We need the part that holds an antenna crossarm to a round aluminium mast without drilling the mast. The mast is 50.8 mm across, and its axis is the datum. Going outward from it on one side come a plastic saddle, whose flat back lies 28.4 mm out, then the crossarm, 25.4 mm deep, then a backing plate 3 mm thick. Its outer face lies 56.8 mm from the axis. All three have two 5.5 mm holes, 27.9 mm to each side of the axis. M5 lock nuts, 6.2 mm high, go on the plate.

The arm must not turn on the mast when someone pulls at its end with 100 N, 215 mm from the axis. It must come off for transport. The place is salty and wet, and the antennas mustn't be disturbed by rust. Ten a year.

The pull gives 100 N × 0.215 m = 21.5 N m. Friction on both sides of the mast has to hold it. At a coefficient of 0.2 that takes 21.5 / (2 × 0.2 × 0.0254) = 2.1 kN of clamping, or 1.06 kN in each leg. An M5 thread of 14.2 mm² then sees 75 MPa, so 5 mm wire is enough.

The wire is stainless 316 for the salt. It is threaded at both ends while straight, then bent through half a circle. The centreline radius is 27.9 mm, so the inside of the bend is exactly the mast's 25.4 mm radius and bears all round it. The legs leave the bend straight into the holes.

Each leg ends 66 mm from the axis. Plate and nut take 63 mm of that, which leaves about 3 mm of thread beyond the nut's locking ring.

CAD program (CadQuery, mm):

```python
"""U-bolt."""

import cadquery as cq

INCH = 25.4
TUBE_D = 2 * INCH
TUBE_R = TUBE_D / 2
U_BOLT_D = 5
U_BOLT_R = TUBE_R + 2.5
U_BOLT_LEG = 66

path = (
    cq.Workplane("XY")
    .moveTo(U_BOLT_R, -U_BOLT_LEG)
    .lineTo(U_BOLT_R, 0)
    .threePointArc((0, U_BOLT_R), (-U_BOLT_R, 0))
    .lineTo(-U_BOLT_R, -U_BOLT_LEG)
)

bolt = (
    cq.Workplane("XZ", origin=(U_BOLT_R, -U_BOLT_LEG, 0))
    .circle(U_BOLT_D / 2)
    .sweep(path)
)

result = bolt
```
